- A wheel rocker on a warehouse robot swings on this pin, 2.4 degrees each way, all day.
- Two fixed steel plates hold it. They are 12.7 mm thick and 52.6 mm apart, with 20 mm bores and 48 mm of width round each bore.
- Between them the rocker's hub has two dry, PTFE-lined bushes for a 20 mm pin. Each is 20 mm long, centred 14.5 mm from the middle.
- Load: 5.3 kN across the pin in hard braking.
- The pin must not turn or creep, and must come out from the outer side with hand tools.
- Floor dust; no greasing. Quantity: 600 a year.

Dry bushes last only on a hard, smooth pin, so I turn it from 42CrMo4, induction harden it and grind it to 19.96 mm. It is blackened against rust.

The load reaches the pin at the bushes and leaves it at the plates, 18.2 mm further out. Each side carries 2.65 kN, so bending is 2.65 kN x 18.2 mm = 48 N m, or 62 MPa in the shank. The bushes see 5,300 / (2 x 20 x 20) = 6.6 MPa.

The shank is 78 mm long and ends flush with the inner plate. A head 44 mm across and 5 mm thick lies on the outer plate, with two M5 screws 33 mm apart. They stop the pin from turning and from creeping out, and once they are removed it draws out by its head. A 2 mm long lead at the tip helps it past the bush linings.

Right under the head the shank has a relief groove, 2 mm wide and 0.3 mm deep, because a grinding wheel cannot reach into a sharp corner. The ridge it would leave there has only 0.02 mm of room all round in the 20 mm bore, so it would catch on the bore's edge and hold the head off the plate. The groove lies within the outer plate, at the end of the shank where the bending has died away. The other 10.7 mm of that plate's bore carry the pin, at 2,650 / (20 x 10.7) = 12 MPa.

CAD program (build123d, mm):

```python
"""Pivot pin."""

from build123d import *

def grid(dx, dy, x=0, y=0):
    """Two or four points, dx and dy apart, about x, y."""
    return sorted({(x + i * dx / 2, y + j * dy / 2) for i in (-1, 1) for j in (-1, 1)})


def level(points, z):
    return [(x, y, z) for x, y in points]


T13 = 12.7
CLEAR = {3: 3.4, 4: 4.5, 5: 5.5, 6: 6.6, 8: 9, 10: 11, 12: 13.5}  # ISO 273
PIVOT_D = 20
PIVOT_HUB_L = 49
BUSH_FLANGE = 1.5
PIN_FIT = PIVOT_D - 0.04
PIN_HEAD = (44, 5)
PIN_GROOVE = (2, 0.3)  # width and depth; the grinding wheel runs out in it, under the head
PIN_SCREWS = grid(0, 33)
AXLE_HUB_L = 80
LUG_GAP, AXLE_GAP = (hub + 2 * BUSH_FLANGE + 0.6 for hub in (PIVOT_HUB_L, AXLE_HUB_L))
UP = (Align.CENTER, Align.CENTER, Align.MIN)
Z = Vector(0, 0, 1)
CUT = Mode.SUBTRACT


def bosses(points, d, length, way=Z, mode=Mode.ADD):
    with Locations(*[Plane(origin=p, z_dir=way) for p in points]):
        Cylinder(d / 2, length, align=UP, mode=mode)


def holes(points, d, depth, way=-Z):
    bosses(points, d, depth, way, CUT)


def outline(*corners):
    """A face through corners (x, y) or (x, y, radius)."""
    points = [c[:2] for c in corners]
    if sum(a[0] * b[1] - a[1] * b[0] for a, b in zip(points, points[1:] + points[:1])) < 0:
        points.reverse()
    with BuildSketch(mode=Mode.PRIVATE) as sketch:
        Polygon(*points, align=None)
        for x, y, r in (c for c in corners if len(c) == 3):
            fillet(sketch.vertices().sort_by_distance((x, y, 0))[0], r)
    return sketch.sketch


def turned(*corners, mode=Mode.ADD):
    """A section of (diameter, z) corners, revolved about z."""
    revolve(Plane.XZ * outline(*[(c[0] / 2, *c[1:]) for c in corners]), Axis.Z, mode=mode)


def drilled(points, d, thickness):
    holes(level(points, thickness), d, thickness)


def headed_pin(gap):
    (head, high), d, length = PIN_HEAD, PIN_FIT, gap + 2 * T13
    wide, root = PIN_GROOVE[0], d - 2 * PIN_GROOVE[1]
    turned((0, high), (head - 1, high), (head, high - 0.5), (head, 0), (root, 0), (root, -wide), (d, -wide), (d, 2 - length), (d - 2, -length), (0, -length))
    drilled(PIN_SCREWS, CLEAR[5], high)


with BuildPart() as p:
    headed_pin(LUG_GAP)

result = p.part
```
